Design the near-side plate that holds one end of the drum motor at the top of a 38° offcut conveyor. Its mirror image serves the far side. Measure from the drum axis, along and square to the belt; depth counts from the inner face.

- Motor shaft: 20 mm, flats 14 mm apart, reaching 11 mm deep. The drum must slide out uphill with the frame closed.
- Drum: 81.5 mm diameter; screen its turning end.
- Side rail: channel 48 × 14 × 2 mm, ending 107 mm downhill, centred 18.75 mm above the axis, outer face 14.5 mm out. Two M8 frame screws, 20 mm apart, cross it at 119 mm, and an M6 stud at 157 mm, which also earths the plate.
- Belt guide: M6 screw, 98 mm downhill, 13.75 mm up.
- Stripper: M5 screws 13 and 40 mm uphill, 15.25 mm down.
- Cable clip, on the far side only: M6 screw, 102 mm downhill, 1.75 mm up.

An overtight belt pulls 800 N a side downhill; starting torque is 12 N·m. Indoors, dry, paper dust. 150 a year.

The belt always pulls the shaft downhill. A slot closed at that end and open uphill therefore seats the drum, yet lets it slide out. It is 14.2 mm wide for the 14 mm flats, and a set screw in an M6 thread from the top edge takes up the play.

The plate is milled from 6061-T6 and anodised, except for a masked seat, 12 mm across, round the stud's hole on the inner face. There a serrated washer carries the earth from the rail into the plate. It is 14.5 mm thick, and steps down to a 12.5 mm tongue, 70 mm long, inside the rail. The outer faces come flush, and the rail's end butts on the step, which takes the pull. The tongue is 43.6 mm high, for 0.2 mm of play above and below, and 2 mm chamfers clear the rail's bends.

The pull acts 18.75 mm off the rail's centre line: 800 × 18.75 = 15 N·m, or about 5 MPa at the tongue's screw holes.

Below the axis the plate reaches 46 mm, past the drum's 40.75 mm radius, so it screens the turning end, except at the slot. Uphill of the shaft the slot stays open for 42 mm, and at 14.2 mm wide it lets a finger through to the turning end. So the stripper's designer is asked for a cover of 1.5 mm sheet on each side, under the heads of the stripper's screws: from 8 to 54 mm uphill, from 22 mm below the axis to 12 mm above it, and folded 16 mm in over the slot's mouth, 0.5 mm clear of the plate's end. It comes off, with the stripper, before the drum slides out. The model still lacks this cover, and the drum mustn't run without it. The stripper's M5 threads run through the full thickness. Through its 2 mm cheek and the cover, its 12 mm screws still hold by 12 − 2 − 1.5 = 8.5 mm.

The part in CadQuery (millimetres):

```python
"""Near head plate. Carries the drum motor. z = 0 is the inner face; x runs downhill from the drum axis, and y up from the belt's face, 42.75 above that axis."""

import cadquery as cq

NEAR, FAR = -1, 1
SIDES = (NEAR, FAR)
CLEAR = {3: 3.4, 4: 4.5, 5: 5.5, 6: 6.6, 8: 9}
SUNK_HEAD = 2.24  # ISO 10642: the head, in thread diameters
SHEET = 1.5  # the conveyor's wall, which stands against the outer face
BELT_T = 2
DRUM_S = 603
DRUM_D = 81.5
DRUM_H = -BELT_T - DRUM_D / 2
SHAFT_D = 20
SHAFT_FLATS = 14
SLOT_PLAY = 0.2
SLOT_S, SLOT_RECESS, SLOT_R = 586, 6, 3.5  # the slot's round end is a recess
SET_SCREW_SINK = 18
WALL_Y, PLATE_IN = 276, 260
PLATE_OUT = WALL_Y - SHEET
PLATE_T = PLATE_OUT - PLATE_IN
MEMBER_S, MEMBER_PITCH = (60, 484), 20
RAIL_H, RAIL_END = 48, 12
RAIL_T = 2
RAIL_S = (MEMBER_S[0] - RAIL_END, MEMBER_S[1] + RAIL_END)
MEMBER_DROP = RAIL_H / 2
TONGUE_L, TONGUE_PLAY, TONGUE_CHAMFER = 70, 0.2, 2
TONGUE_H, TONGUE_T = RAIL_H - 2 * (RAIL_T + TONGUE_PLAY), PLATE_T - RAIL_T
TONGUE_STUD = 50
PLATE_TOP, PLATE_LOW, PLATE_R = TONGUE_H / 2 - MEMBER_DROP, -TONGUE_H / 2 - MEMBER_DROP, 4.5
HEAD_S, HEAD_DEPTH = 655, 89
HEAD_EDGE = ((HEAD_S, -62), (638, -HEAD_DEPTH), (585, -HEAD_DEPTH), (530, -51))
GUIDE_SCREW = (505, -29)
CLIP_HOLE, CLIP_SINK = (501, -41), 8
COLLAR_SINK = 10
CHEEK_SCREWS = ((616, -58), (643, -58))  # they hold the stripper, and on it the cover of the drum's slot


def on_head(s, h):
    """A place on the incline, counted from the belt's face over the drum."""
    return DRUM_S - s, h


def section_at(y):
    """A plane along the belt at height y, with x and z as its axes; it faces down, toward the drum axis."""
    return cq.Workplane("XZ", origin=(0, y, 0))


HEAD_SHOULDER = on_head(RAIL_S[1], -MEMBER_DROP)


def tongue(plate, shoulder):
    """Steps a plate down to fit inside a rail. Its chamfers clear the rail's bends and run out past the shoulder."""
    x, y = shoulder
    bevel = RAIL_T + TONGUE_CHAMFER + 1
    rebate = cq.Workplane("XY", origin=(x, y, TONGUE_T)).box(
        2 * TONGUE_L, 3 * RAIL_H, RAIL_T, centered=(False, True, False)
    )
    chamfers = (
        cq.Workplane("XY", origin=(x, y, PLATE_T))
        .pushPoints([(TONGUE_L / 2, way * (TONGUE_H / 2 + 1)) for way in SIDES])
        .slot2D(TONGUE_L + 2 * bevel, 2 * bevel)
        .extrude(0.5 - bevel, taper=45)
    )
    holes = (
        cq.Workplane("XY", origin=(x, y, 0))
        .pushPoints([(RAIL_END, way * MEMBER_PITCH / 2) for way in SIDES])
        .circle(CLEAR[8] / 2)
        .extrude(PLATE_T)
    )
    return plate.cut(rebate).cut(chamfers).cut(holes)


def stud_seat(plate, shoulder):
    """A stud on the rail holds each tongue, so that a side of the frame is one unit; the countersink takes its collar."""
    x, y = shoulder
    return (
        plate.faces(">Z")
        .workplane(offset=-RAIL_T, origin=(0, 0, 0))
        .pushPoints([(x + TONGUE_STUD, y)])
        .cskHole(CLEAR[6], COLLAR_SINK, 90)
    )


def head_outline():
    end = RAIL_S[1] - TONGUE_L
    corners = [(end, PLATE_LOW), (end, PLATE_TOP), (HEAD_S, PLATE_TOP), *HEAD_EDGE, (RAIL_S[1], PLATE_LOW)]
    return cq.Workplane("XY").polyline([on_head(*corner) for corner in corners]).close()


def drum_slots():
    """The seat of the drum's shaft, and the recess over it; both are open toward the head."""
    width, mouth = SHAFT_FLATS + SLOT_PLAY, HEAD_S + SHAFT_FLATS
    length = mouth - DRUM_S + SHAFT_D / 2
    seat = (
        cq.Workplane("XY", origin=(*on_head(mouth, DRUM_H), 0))
        .box(length, width, PLATE_T, centered=(False, True, False))
        .edges("|Z")
        .fillet(SLOT_R)
    )
    recess = (
        cq.Workplane("XY", origin=(*on_head((mouth + SLOT_S) / 2, DRUM_H), PLATE_T))
        .slot2D(mouth - SLOT_S, width)
        .extrude(-SLOT_RECESS)
    )
    return seat, recess


seat, recess = drum_slots()
plate = head_outline().extrude(PLATE_T).edges("|Z").fillet(PLATE_R)
plate = tongue(plate, HEAD_SHOULDER)
plate = stud_seat(plate, HEAD_SHOULDER)
plate = plate.cut(seat).cut(recess)
plate = (
    plate.faces(">Z")
    .workplane(origin=(0, 0, 0))
    .pushPoints([on_head(*screw) for screw in CHEEK_SCREWS])
    .hole(5)
)
plate = (
    plate.faces(">Z")
    .workplane(origin=(0, 0, 0))
    .pushPoints([on_head(*CLIP_HOLE)])
    .cskHole(6, CLIP_SINK, 90)
)
plate = (
    plate.faces(">Z")
    .workplane(origin=(0, 0, 0))
    .pushPoints([on_head(*GUIDE_SCREW)])
    .cskHole(CLEAR[6], SUNK_HEAD * 6, 90)
)

# set screw on the shaft
set_screw = section_at(PLATE_TOP).center(0, TONGUE_T / 2)
plate = plate.cut(set_screw.circle(CLEAR[6] / 2).extrude(SET_SCREW_SINK))
set_screw = section_at(PLATE_TOP).center(0, TONGUE_T / 2)
plate = plate.cut(set_screw.circle(6 / 2).extrude(PLATE_TOP - DRUM_H))

result = plate
```
